A sonar array hangs between two end plates and is set by hand to three angles. Design one of the two. Measure from the pivot, x to the right and outboard, y up, with the array at its highest setting.
- **Array:** on the near side; its end has three M6 threads, at (34.5, −69.3), (67.7, −36.6) and (63.2, 9.7).
- **Block:** a fixed stainless block lies flat against the far face, 6 mm from the array's end.
- **Pivot:** a plastic bush, pressed into a 14 mm hole.
- **Settings:** a 6 mm spring plunger in the block, at (0, 60), must lock the array at 0, 10 and 20 degrees of downward swing.
- **Clamp:** an M6 screw in the block, at (0, 36). It also stops the swing at both ends, where the plunger must drop in.
- **Load:** 30 N m about the pivot.
- **Room:** within 90 mm of the point (0, −12).
- Sea water. 24 a year.

Everything here is a hole pattern in a flat piece, so I laser cut it from 6 mm 316, which fills the gap between array and block. The block lies flat on it, so the three array screws are countersunk on that face. The laser is true only to about 0.1 mm, too coarse for the plunger's fit and the bush's press, so it cuts those four holes 0.5 mm small and they are reamed to 6 and 14 mm.

Three 6 mm holes lie 60 mm from the pivot, 10 degrees apart, with 4.5 mm of metal between them. At 30 N m the plunger presses with 500 N, under 20 MPa on the hole's wall.

The clamp screw runs in a curved slot of 36 mm radius, 6.6 mm wide. If the slot spanned the full 20 degrees, the screw's 0.3 mm of play at each end would let the array swing past its hole. So each end stops 0.48 degrees short, and the screw touches just as the plunger drops in. Where the laser cuts an end 0.1 mm early, the hole stops 0.17 mm off the plunger, so that end is filed at assembly until the plunger drops in.

The outline follows the holes and stays within 87 mm of the given point. Its corners are rounded to 8 mm.

The model, in OpenSCAD:

```openscad
// Left tilt plate.

$fn = 96;
eps = 0.01;

ARRAY_Z = 8;
ARRAY_TILT = 20;
ARRAY_SCREWS = [[52, -42], [72, 0], [52, 42]];
PIVOT_Z = 20;
BUSH_D = 14;
TILT_T = 6;
TILT_STEPS = [0, 10, 20];
INDEX_R = 60;
INDEX_D = 6;
CLAMP_R = 36;
SLOT_SHORT = (6.6 - 6) / 2 / CLAMP_R * 180 / PI;  // the clamp slot ends early by its play, so that its stops lie on the index holes
CLEAR_6 = 6.6;
SINK_D = 13.44;

function polar(radius, angle) = radius * [cos(angle), sin(angle)];

// A point of the array's section, seen from the pivot.
function on_array(u, v) = [
    u * cos(ARRAY_TILT) + v * sin(ARRAY_TILT),
    -u * sin(ARRAY_TILT) + v * cos(ARRAY_TILT) + ARRAY_Z - PIVOT_Z
];

TILT_OUTLINE = [
    on_array(38, -66), on_array(52, -66), on_array(82, -20), on_array(82, 15),
    on_array(60, 58), [10, 74], [-36, 66], [-18, -8]
];
hand = -1;

// A slot of the given width along an arc about the origin.
module arc_slot(radius, start, end, width, steps = 16) {
    step = (end - start) / steps;
    polygon([
        for (i = [1:steps - 1]) polar(radius + width / 2, start + i * step),
        for (i = [0:48]) polar(radius, end) + polar(width / 2, end + i * 180 / 48),
        for (i = [1:steps - 1]) polar(radius - width / 2, end - i * step),
        for (i = [0:48]) polar(radius, start) + polar(width / 2, start + 180 + i * 180 / 48)
    ]);
}

module outline() {
    difference() {
        offset(r = 8) offset(delta = -8) polygon(TILT_OUTLINE);
        arc_slot(CLAMP_R, 90 + SLOT_SHORT, 90 + TILT_STEPS[2] - SLOT_SHORT, CLEAR_6);
        circle(d = BUSH_D);
        for (step = TILT_STEPS)
            translate(polar(INDEX_R, 90 + step)) circle(d = INDEX_D);
    }
}

// A 90 degree countersunk hole, down from the face at z = 0.
module countersunk_hole() {
    sink = (SINK_D - CLEAR_6) / 2;
    translate([0, 0, -TILT_T - eps]) cylinder(h = TILT_T + 2 * eps, d = CLEAR_6);
    translate([0, 0, -sink]) cylinder(h = sink + eps, r1 = CLEAR_6 / 2, r2 = SINK_D / 2 + eps);
}

module plate() {
    difference() {
        linear_extrude(TILT_T, center = true) outline();
        for (screw = ARRAY_SCREWS)
            translate([each on_array(screw[0], screw[1]), hand * TILT_T / 2])
                rotate([hand < 0 ? 180 : 0, 0, 0]) countersunk_hole();
    }
}

plate();
```
